A stepper motor turns the drum of a tube cutter through a toothed belt. This part holds the motor on the machine's foot. Dimensions are from the motor shaft's nominal axis.

- Motor: 60 mm square, 124 long, 1.8 kg, with a 38.1 mm pilot and four 5.2 mm holes on a 47.14 mm square. It lies behind the part, shaft forward.
- The drum's axis is 198 mm to one side of the shaft and 188 mm up. The belt runs 12 mm ahead of the part's mid-plane and pulls up to 190 N.
- The shaft must shift 3 mm either way, level, to tension the belt.
- Foot: 6 mm steel plate, its top 36 mm below the shaft, with a slot 40.2 x 6.2 mm centred 7 mm from the shaft, away from the drum. Toward the drum the foot ends 34 mm from the shaft.
- A side panel leans in on the side away from the drum. It is 85 mm from the shaft at foot level and 46 mm away 78 mm higher.
- Needed: 30 a year.

The motor needs one flat upright face with room to slide, so I cut a plate from 6 mm S235 by laser and weld it to the foot. A folded angle would add a bend and still need fixing down.

A 40 mm tab drops 5 mm into the foot's slot and sets the position before welding. The pilot opening is 38.3 mm high and stretched 6 mm sideways, and the four 5.5 mm screw slots match it. That gives the 3 mm each way, while the pilot keeps the motor at its height.

The plate is 90 x 78 mm. It reaches 40 mm away from the drum, where the leaning panel leaves about 6 mm at the top, and 50 mm toward it. The last 16 mm overhang the foot, so 74 mm of the lower edge can be welded. The top corners are rounded to 9 mm.

At shaft height 45.7 mm of width remains. Motor weight and belt pull bend it with 1.1 + 2.3 N m; over 274 mm³ that is 12 MPa.

The part in FreeCAD (millimetres):

```python
"""Motor bracket, drawn flat. The origin is on the shaft's nominal axis, at the motor's face; x runs toward the drum, y up, z forward."""

import FreeCAD as App
import Part
from FreeCAD import Vector


def corners(width, height, x=0, y=0):
    return [(x + a * width / 2, y + b * height / 2) for a, b in ((-1, -1), (1, -1), (1, 1), (-1, 1))]


CLEAR = {3: 3.4, 4: 4.5, 5: 5.5, 6: 6.6, 8: 9.0}
PLATE = 6
WINDOW_CORNER = 9
TAB_WIDTH = 40
TAB_DEEP = 5
BRACKET_TAB_Y = -7
MOTOR_PITCH = 47.14
PILOT_HOLE = 38.3
MOTOR_HOLES = corners(MOTOR_PITCH, MOTOR_PITCH)
DRUM_MOTOR_Z = 42
BRACKET_BACK, BRACKET_FRONT, BRACKET_HIGH, TENSION = 40, 50, 78, 6


def slot(separation, diameter, x=0, y=0):
    """A slot along x through the plate, centred on x, y."""
    h, r = separation / 2, diameter / 2
    a, b = Vector(x - h, y - r, 0), Vector(x + h, y - r, 0)
    c, d = Vector(x + h, y + r, 0), Vector(x - h, y + r, 0)
    wire = Part.Wire([
        Part.LineSegment(a, b).toShape(),
        Part.Arc(b, Vector(x + h + r, y, 0), c).toShape(),
        Part.LineSegment(c, d).toShape(),
        Part.Arc(d, Vector(x - h - r, y, 0), a).toShape(),
    ])
    return Part.Face(wire).extrude(Vector(0, 0, PLATE))


low = PLATE - DRUM_MOTOR_Z
bracket = Part.makeBox(BRACKET_BACK + BRACKET_FRONT, BRACKET_HIGH, PLATE, Vector(-BRACKET_BACK, low, 0))
top_corners = [e for e in bracket.Edges
               if abs(e.CenterOfMass.y - (low + BRACKET_HIGH)) < 0.01
               and abs(e.CenterOfMass.z - PLATE / 2) < 0.01]
bracket = bracket.makeFillet(WINDOW_CORNER, top_corners)

tab = Part.makeBox(TAB_WIDTH, 2 * TAB_DEEP, PLATE, Vector(BRACKET_TAB_Y - TAB_WIDTH / 2, low - TAB_DEEP, 0))
bracket = bracket.fuse(tab).removeSplitter()

bracket = bracket.cut(slot(TENSION, PILOT_HOLE))
for x, y in MOTOR_HOLES:
    bracket = bracket.cut(slot(TENSION, CLEAR[5], x, y))

result = bracket
Part.show(result)
```
